This wall closes the lower end of a surface-mounted electrical panel's box, and the removable front stands on it.

- Quantity: 3,000 a year, one per box.
- Measure from the wall's outer face, at mid-width and in the box's front plane.
- The box is one folded sheet, open at the end. Its side walls' inner faces are 505 mm apart and its back's inner face is 144.5 mm behind the front plane.
- Its two front flanges are 1.5 mm thick and end 235 mm either side of the middle. The wall must carry the front frame across between them.
- The front, about 11.5 kg (115 N), hooks over the upper edge of this frame, 19 mm above the outer face, on the middle 60 mm.
- No conduit enters from below, and nothing may be reached through this end.
- The panel hangs in dry corridors that the public uses.

Since no conduit comes from below, the wall is a blank tray without a single hole. It is 505 mm wide and 144.5 mm deep, so it fills the box's end, and its flanges lie flat against back and sides for spot welding.

The front flange does a second job: its edge carries the front's 115 N. It stands upright, 19 mm high, so the load acts along the sheet and not across it, and the floor behind it stiffens it as the other leg of an angle. It ends 234.5 mm from the middle, which leaves 0.5 mm to the box's flanges. The side flanges start 3 mm behind the front plane and so keep clear of the corner bends.

Galvanised steel of 1.5 mm is notched on a turret, and the four flanges are bent on a brake. With no knockouts to shear, 3,000 a year do not call for a press tool.

The model, in build123d:

```python
"""Bottom wall. A blank end wall: a tray whose flanges are spot welded inside the back and sides.
Drawn upside down: the outer face lies in z = 0 and the flanges point to -Z; in the box they stand up. The front plane is y = 0, and the back lies toward +Y."""

from math import atan2, copysign, cos, degrees, dist, radians, sin, tan
from build123d import *

LEFT, RIGHT = SIDES = (-1, 1)
CORNER_GAP = 0.5  # between sheet edges that meet
BOX_W = 508
BOX_D = 146
BOX_T, BOX_FLANGE = 1.5, 19
BACK_Y = BOX_D - BOX_T
END_FLANGE_X = BOX_W / 2 - BOX_FLANGE - CORNER_GAP


def polar(radius, angle, about=(0, 0)):
    return about[0] + radius * cos(radians(angle)), about[1] + radius * sin(radians(angle))


def bearing(a, b):
    return degrees(atan2(b[1] - a[1], b[0] - a[0]))


def folds(corners, t, r):
    """A strip's path along the corners of its middle line: start, heading, and moves, each a flat's length or a bend's (angle, inner radius)."""
    headings = [bearing(a, b) for a, b in zip(corners, corners[1:])]
    angles = [(b - a + 180) % 360 - 180 for a, b in zip(headings, headings[1:])]
    setbacks = [0, *((r + t / 2) * tan(radians(abs(angle) / 2)) for angle in angles), 0]
    moves = []
    for k, (a, b) in enumerate(zip(corners, corners[1:])):
        moves += [dist(a, b) - setbacks[k] - setbacks[k + 1], *((angle, r) for angle in angles[k:k + 1])]
    return corners[0], headings[0], moves


def strip(path, t):
    """The section of sheet t thick that is bent along a path."""
    at, heading, moves = path

    def edges(point, way):
        return [polar(t / 2, way + 90 * side, point) for side in SIDES]

    with BuildSketch() as section:
        with BuildLine():
            Line(*edges(at, heading))
            for move in moves:
                if isinstance(move, tuple):
                    angle, radius, inward = move[0], move[1] + t / 2, copysign(90, move[0])
                    centre = polar(radius, heading + inward, at)
                    ways = [heading, heading + angle / 2, heading + angle]
                    for points in zip(*(edges(polar(radius, way - inward, centre), way) for way in ways)):
                        ThreePointArc(*points)
                    at, heading = polar(radius, ways[2] - inward, centre), ways[2]
                else:
                    end = polar(move, heading, at)
                    for points in zip(edges(at, heading), edges(end, heading)):
                        Line(*points)
                    at = end
            Line(*edges(at, heading))
        make_face()
    face = section.face()
    return face if face.normal_at().Z > 0 else -face


half, bend, z = BOX_W / 2 - BOX_T, 2 * BOX_T, -BOX_T / 2
x, front, back = half - BOX_T / 2, BOX_T / 2, BACK_Y - BOX_T / 2
with BuildPart() as wall:
    with BuildSketch(Plane.XZ.offset(-bend)):
        add(strip(folds([(-x, -BOX_FLANGE), (-x, z), (x, z), (x, -BOX_FLANGE)], BOX_T, BOX_T), BOX_T))
    extrude(amount=2 * bend - BACK_Y)
    for y, reach in ((front, END_FLANGE_X), (back, half - bend)):
        with BuildSketch(Plane.YZ):
            add(strip(folds([(y, -BOX_FLANGE), (y, z), (BACK_Y / 2, z)], BOX_T, BOX_T), BOX_T))
        extrude(amount=reach, both=True)

result = wall.part
```
